Please design the joint between a drone's leg and the cross tube that carries its transport wheel.

Datum: the point where the two tubes' axes meet, z up the leg.

- Leg: 30 mm tube running straight through. It has a 2.2 mm pilot hole at the datum, on the side away from the cross tube, for a 2.9 mm tapping screw.
- Cross tube: 25 mm outside, 3 mm wall. Its axis rises 17° from square to the leg, and its end stops 20 mm from the datum. A 6.2 mm hole crosses it 10 mm from that end, square to both tubes.
- Another collar on the leg reaches up to 29 mm below the datum.

When the loaded wheel drops into a rut, the cross tube twists with up to 75 N m at each end. The joint must not creep round or slide. Mud, water and pesticide. 400 a year.

Twist governs here, so friction alone isn't trusted: a bolt pins the cross tube. Its two shear planes lie 25 mm apart at the tube's outside, so 75 N m puts 3 kN on each. An M6 bolt, 20.1 mm² in its thread, sees 149 MPa.

The body is milled from 6061-T6 and anodised. Its ring is 33 mm long and 36 across, 3 mm thick round the leg, and stops 11 mm below the datum, clear of the next collar. The branch is 32 mm across and reaches 40 mm out.

One 1.5 mm slit runs through branch and ring. The ring has no play and the branch 0.2 mm, so the same bolt first tightens the ring on the leg, then the branch on its tube. Flats 31 mm apart seat its head and nut. A 3.1 mm hole at the back takes the locating screw.

The model, in build123d:

```python
"""Wheel tee."""

import math
from collections import namedtuple
from build123d import *

TUBE_PLAY, LEAD_IN = 0.2, 0.5  # the branch takes drawn tube at its upper limit, +0.15 and anodised, and its slit draws the play shut; the ring has none and is sprung open at its slit to slide on
RIB_BLEND = 6.5
SLIT = 1.5
LEG_D = 30
LEG_LEAN = 17
CROSS_D = 25
Tee = namedtuple("Tee", "tube branch rise low high ring stop length bolt pad back thread")
WHEEL_TEE = Tee(CROSS_D, 32, LEG_LEAN, -11, 22, 36, 20, 40, 30, 15.5, 17.7, 6)
CROSS_SHOULDER = 22
TEE_BOLT_PLAY = 0.3
TEE_SCREW_HOLE = 3.1
TEE_PLAY = 0
BRANCH_PLAY = TUBE_PLAY
X, Y, Z = Vector(1, 0, 0), Vector(0, 1, 0), Vector(0, 0, 1)
UP = (Align.CENTER, Align.CENTER, Align.MIN)
CUT, KEEP = Mode.SUBTRACT, Mode.INTERSECT


def sin(degrees):
    return math.sin(math.radians(degrees))


def cos(degrees):
    return math.cos(math.radians(degrees))


def place(at, z=Z, x=None):
    return Plane(at, x_dir=x, z_dir=z).location


def outline(points):
    """A face through corners (x, y) or (x, y, radius)."""
    edges, runs = [], []
    for before, corner, after in zip(points[-1:] + points[:-1], points, points[1:] + points[:1]):
        p, radius = Vector(*corner[:2]), corner[2] if len(corner) > 2 else 0
        a, b = (Vector(*before[:2]) - p).normalized(), (Vector(*after[:2]) - p).normalized()
        half = math.acos(max(-1, min(1, a.dot(b)))) / 2
        reach = radius / math.tan(half) if radius else 0
        runs.append((p + a * reach, p + (a + b).normalized() * (radius / math.sin(half) - radius) if radius else None, p + b * reach))
    for (start, middle, end), following in zip(runs, runs[1:] + runs[:1]):
        if middle:
            edges.append(Edge.make_three_point_arc(start, middle, end))
        if (following[0] - end).length > 1e-6:
            edges.append(Edge.make_line(end, following[0]))
    face = Face(Wire(edges))
    return face if face.normal_at().Z > 0 else -face


def oblong(x0, x1, y0, y1, radius=0):
    return outline([(x0, y0, radius), (x1, y0, radius), (x1, y1, radius), (x0, y1, radius)])


def along_y(sketch, y0, y1, mode=Mode.ADD):
    extrude(Plane.XZ.offset(-y0) * sketch, y1 - y0, dir=Y, mode=mode)


def turned(profile, at=(0, 0, 0), axis=Z, mode=Mode.ADD):
    """Revolves corners (radius, height) about an axis."""
    revolve(place(at, axis) * (Plane.XZ * outline(profile)), Axis(at, axis), mode=mode)


def boss(at, axis, d, length, mode=Mode.ADD):
    with Locations(place(at, axis)):
        Cylinder(d / 2, length, align=UP, mode=mode)


def hole(at, axis, d, depth):
    boss(at, axis, d, depth, CUT)


def seat(at, axis, d, depth):
    """A bore with a lead-in."""
    turned([(0, 0), (d / 2 + LEAD_IN, 0), (d / 2, LEAD_IN), (d / 2, depth), (0, depth)], at, axis, CUT)


def tee_branch(sizes):
    return Vector(cos(sizes.rise), 0, sin(sizes.rise))


def tee_cuts(sizes):
    """The ring wraps a tube that runs along z. The branch is slit and has all the play, so that its bolt draws the ring tight before it grips and pins the branch's tube; a small screw at the back locates the ring."""
    way = tee_branch(sizes)
    hole((0, 0, 0), way, sizes.tube - 3, sizes.stop)
    hole(way * sizes.stop, way, sizes.tube + BRANCH_PLAY, sizes.length)
    hole(way * sizes.bolt - Y * 25, Y, sizes.thread + TEE_BOLT_PLAY, 50)
    hole((0, 0, 0), -X, TEE_SCREW_HOLE, sizes.back)


s = WHEEL_TEE

way, r = tee_branch(s), s.ring / 2
with BuildPart() as part:
    with BuildSketch(Plane.XY.offset(s.low)):
        Circle(r)
        add(oblong(0, s.length, -s.pad, s.pad))
        fillet([v for v in vertices() if 1 < v.X < r and abs(v.Y) > 1], RIB_BLEND)
        add(oblong(-2 * r, -s.back, -r, r), mode=CUT)
    extrude(amount=s.high - s.low)
    split(bisect_by=Plane(way * CROSS_SHOULDER, z_dir=-way))
    with BuildSketch(Plane(way * CROSS_SHOULDER, x_dir=Y, z_dir=way)):
        Circle(s.branch / 2)
        Rectangle(2 * s.pad, s.branch + 1, mode=KEEP)
    extrude(amount=s.length - CROSS_SHOULDER)
    seat((0, 0, s.low), Z, LEG_D + TEE_PLAY, s.high - s.low)
    seat(way * s.length, -way, s.tube + BRANCH_PLAY, s.length - s.stop)
    along_y(oblong(0, 60, -40, 40), -SLIT / 2, SLIT / 2, CUT)
    tee_cuts(s)

result = part.part
```
